A steered drive wheel hangs beneath this piece, which bridges two chassis walls 602 mm apart. Datum: the steering axis, midway between the walls; X runs from wall to wall.

- Wheel load: 10.8 kN upward on the axis.
- Underneath sits a ring gear 276 mm across, with a Ø110 spigot 5 mm high. Eight M10 screws on Ø208, the first at 22.5°, come from above.
- The gear and its slewing bearing need a flat seat that welding doesn't distort.
- Cables pass through the middle.
- Two M10 stop posts stand at radius 215, at 31° and 149°; two M12 sensors at 25° and 155°. The stops see up to 400 Nm.
- A cable clamp takes M6 screws at (−135, −36) and (−135, −56).

Twenty are needed a year.

Treat it as a beam with free ends: 10.8 kN × 0.602 / 4 = 1.63 kNm at the middle, where the bore leaves 170 mm of width. In 20 mm S355, with 1 mm faced off, that gives 159 MPa. A 12 mm plate faced the same way would reach about 470 MPa and yield.

The plate is 602 × 280, just wider than the gear. It is cut, drilled and tapped in a jig. Then the underside is faced 1 mm deep over 280 mm of its length, and the Ø110 bore is finished in the same set-up, so seat and bore are square to each other.

Only the two ends are welded. Their seams lie 161 mm from the milled face, and welding them from both sides in turn limits the pull on it. Stops and sensors stand outside the gear, the stops on plain holes, the sensors in threaded ones.

CAD program (CadQuery, mm):

```python
"""Fixed drive plate."""

import math
import cadquery as cq

SIDES = (1, -1)


def polar(radius, angle):
    return radius * math.cos(math.radians(angle)), radius * math.sin(math.radians(angle))


def bolt_circle(d, count, start=0):
    return [polar(d / 2, start + 360 * k / count) for k in range(count)]


CLEAR = {3: 3.4, 4: 4.5, 5: 5.5, 6: 6.6, 8: 9, 10: 11, 12: 13.5, 16: 17.5}  # ISO 273 medium
SEAT = 1
RIB_X, BULKHEAD_X, RIB_T = 612, 1226, 12
RIB_OUT = RIB_X + RIB_T
BAY_L = BULKHEAD_X - RIB_OUT
PLATE_T = 20
DRIVE_PLATE_W = 280
GEAR_PILOT = 110
SLEW_OUTER_SCREWS = bolt_circle(208, 8, 22.5)
GEAR_SEAT_W = 280
STOP_R = 215
SENSOR_ANGLE = 115
BUFFER_ANGLE = 121
BUFFERS = [polar(STOP_R, s * BUFFER_ANGLE - 90) for s in SIDES]
STEER_SENSORS = [polar(STOP_R, s * SENSOR_ANGLE - 90) for s in SIDES]
CLAMP_X = -135
CLAMP_SCREW_Y = (-36, -56)

length = BAY_L

part = (
    cq.Workplane("XY")
    .box(length, DRIVE_PLATE_W, PLATE_T, centered=(True, True, False))
    .faces(">Z")
    .workplane(origin=(0, 0, PLATE_T))
    .hole(GEAR_PILOT)
    .pushPoints(SLEW_OUTER_SCREWS + BUFFERS)
    .hole(CLEAR[10])
    .pushPoints([(CLAMP_X, y) for y in CLAMP_SCREW_Y])
    .hole(6)
    .pushPoints(STEER_SENSORS)
    .hole(12)
)

gear_seat = cq.Workplane("XY").box(
    GEAR_SEAT_W, 2 * DRIVE_PLATE_W, SEAT, centered=(True, True, False)
)

result = part.cut(gear_seat)
```
